- Holds an inductive limit switch at the rear of a gantry's beam, under a passing steel flag.
- Heights and depths run from the beam's centreline. The beam's rear face is 30 mm back.
- In that face runs a T-slot with a 5.4 mm neck, 16 mm below the centreline, which takes M5 nuts.
- The flag's underside passes 22 mm above the centreline; its middle is 44 mm back.
- The switch is M8 x 1, 22 mm long, senses upward at 1 mm distance, and has its lead at the bottom.
- The trip point must be adjustable along the beam. There is no load but vibration.
- Two per machine, 40 a year.

The switch face must stand at 21 mm, so its body reaches down to -1 mm. A shelf with its top at 3 mm grips it near the lower end and leaves the thread above free for a lock nut.

I make the shelf and its upright from one strip of 3 mm galvanised sheet, laser cut and folded once. Zinc-coated stock needs no finishing after tumbling. The M8 x 1 hole, 44 mm back, is tapped in the shelf, so height is set by turning the switch.

One 5.5 mm hole in the upright takes the M5 screw into the T-slot, and sliding the bracket sets the trip point. I place that hole 15 mm to the side of the switch. Directly below it, the lead would hang in front of the screw and block the key. This makes the bracket 33 mm wide.

The model, in build123d:

```python
"""Switch bracket. y and z run from the beam's centreline; -y, named FRONT here, points to the beam's rear."""

import math
from build123d import *

PROFILE = 60
SIDE_SLOT_Z = -16
FLAG_Y = -44
SWITCH_SCREW_X = 15
SWITCH_SHELF = 3
BRACKET_SHEET = 3
CLEARANCE = {2: 2.4, 2.5: 2.9, 3: 3.4, 4: 4.5, 5: 5.5, 6: 6.6}
COUNTERBORE = {2: 4.2, 3: 6, 4: 7.5, 5: 9.5, 6: 11}
HALF = PROFILE / 2
UP = (0, 0, 1)
RIGHT = (1, 0, 0)
FRONT = (0, -1, 0)
CUT = Mode.SUBTRACT
HANGING = (Align.CENTER, Align.CENTER, Align.MAX)


def at(point, way=UP):
    """A place whose z points along way."""
    return Location(Plane(point, x_dir=UP if way[0] and not way[2] else RIGHT, z_dir=way))


def bore(points, way, d, depth, point=0, lead_in=0):
    """Holes into the face that looks along way; point is the angle of the drill's tip."""
    with Locations(*[at(p, way) for p in points]):
        Cylinder(d / 2, depth, align=HANGING, mode=CUT)
        if lead_in:
            Cone(d / 2, d / 2 + lead_in, lead_in, align=HANGING, mode=CUT)
        if point:
            with Locations((0, 0, -depth)):
                Cone(0, d / 2, d / 2 / math.tan(math.radians(point / 2)), align=HANGING, mode=CUT)


def screw_holes(points, way, size, depth, sunk=0):
    bore(points, way, CLEARANCE[size], depth)
    if sunk:
        bore(points, way, COUNTERBORE[size], sunk)


def folded(plane, path, sheet, radius, start, end, mode=Mode.ADD):
    """Bent sheet seen on edge: path is its middle, radius the inside of the bends."""
    with BuildSketch(plane) as edge_on:
        with BuildLine():
            FilletPolyline(*path, radius=radius + sheet / 2)
        trace(line_width=sheet)
    extrude(edge_on.sketch.moved(Location(plane.z_dir * start)), end - start, dir=plane.z_dir, mode=mode)


t, y = BRACKET_SHEET, -HALF - BRACKET_SHEET / 2
with BuildPart() as bracket:
    folded(Plane.YZ, [(y, SIDE_SLOT_Z - 9), (y, SWITCH_SHELF - t / 2), (FLAG_Y - 8, SWITCH_SHELF - t / 2)], t, t, -9, SWITCH_SCREW_X + 9)
    screw_holes([(SWITCH_SCREW_X, -HALF - t, SIDE_SLOT_Z)], FRONT, 5, t)
    bore([(0, FLAG_Y, SWITCH_SHELF)], UP, 8, t)

result = bracket.part
```
